A crawler's front wheel is backed by a heavy coil spring. One piece, used at both ends of the spring, must centre it and pass on its force. 400 a year.

Distances run from the spring's end face into the spring.
- Spring: 158 mm outside, 98 mm inside, 30 mm bar. It presses with 35 kN, and with 60 kN at its stop.
- An M20 rod runs along the axis through both pieces.
- At the rear end, a 49.9 mm plunger pushes at 28 mm and must stay fixed in the piece. The 75 mm cylinder round it comes up to 16 mm.
- At the front end, two M20 nuts, 28 mm high together, bear at 28 mm and are tightened from behind. A yoke plate is welded on behind.
- A stop tube, 32 mm outside and 22 mm inside, meets the inner end.
- The whole must pass a 166 mm hole.

One shape has to suit a plunger at one end and nuts at the other. I make it a hat: a 158 mm brim under the spring and a 96 mm crown inside it, with 1 mm of clearance all round. The crown is 45 mm high, one and a half coils, so the spring can't tip off.

From behind, the crown is hollow in steps. An 80 mm cup, 20 mm past the spring's face, clears the cylinder by 4 mm. A 49.84 mm socket then goes on to 28 mm. It grips the plunger with 0.06 mm of interference, and has room for a socket spanner round the nuts. The remaining 17 mm carries a 21 mm hole for the rod.

The brim is 12 mm thick. At the rear end nothing backs it, so the 8 mm wall round the cup bends with it; that is to be tested at 60 kN. I choose S355 because it welds to the yoke. The seat is turned and bored from a sawn slug.

The model, in FreeCAD:

```python
"""Spring seat. A cup that centres the spring's first coil and a half. The rear one takes the plunger and the cylinder's mouth, the front one the tie nuts."""

import FreeCAD as App
import Part
from FreeCAD import Vector

PRESS = 0.06
SPRING_D = 158
SEAT_T, PILOT_D, PILOT_L, CUP_D, CUP_FLOOR, SOCKET_FLOOR = 12, 96, 45, 80, 20, 28  # heights from the face that the spring stands on
TIE_D = 20
GREASE_BORE = 50
PLUNGER_D = GREASE_BORE - 0.1


def circles_at(part, radius, *heights):
    return [e for e in part.Edges if isinstance(e.Curve, Part.Circle) and abs(e.Curve.Radius - radius) < 0.05 and any(abs(e.Curve.Center.z - z) < 0.01 for z in heights)]


bottom = Vector(0, 0, -SEAT_T)

seat = Part.makeCylinder(SPRING_D / 2, SEAT_T, bottom)
seat = seat.fuse(Part.makeCylinder(PILOT_D / 2, PILOT_L)).removeSplitter()
seat = seat.cut(Part.makeCylinder(CUP_D / 2, SEAT_T + CUP_FLOOR, bottom))
seat = seat.cut(Part.makeCylinder((PLUNGER_D - PRESS) / 2, SEAT_T + SOCKET_FLOOR, bottom))
seat = seat.cut(Part.makeCylinder(TIE_D / 2 + 0.5, SEAT_T + PILOT_L + 2, bottom - Vector(0, 0, 1)))
seat = seat.makeChamfer(3, circles_at(seat, PILOT_D / 2, PILOT_L))
seat = seat.makeChamfer(1, circles_at(seat, CUP_D / 2, -SEAT_T) + circles_at(seat, PLUNGER_D / 2, CUP_FLOOR))

result = seat
Part.show(result)
```
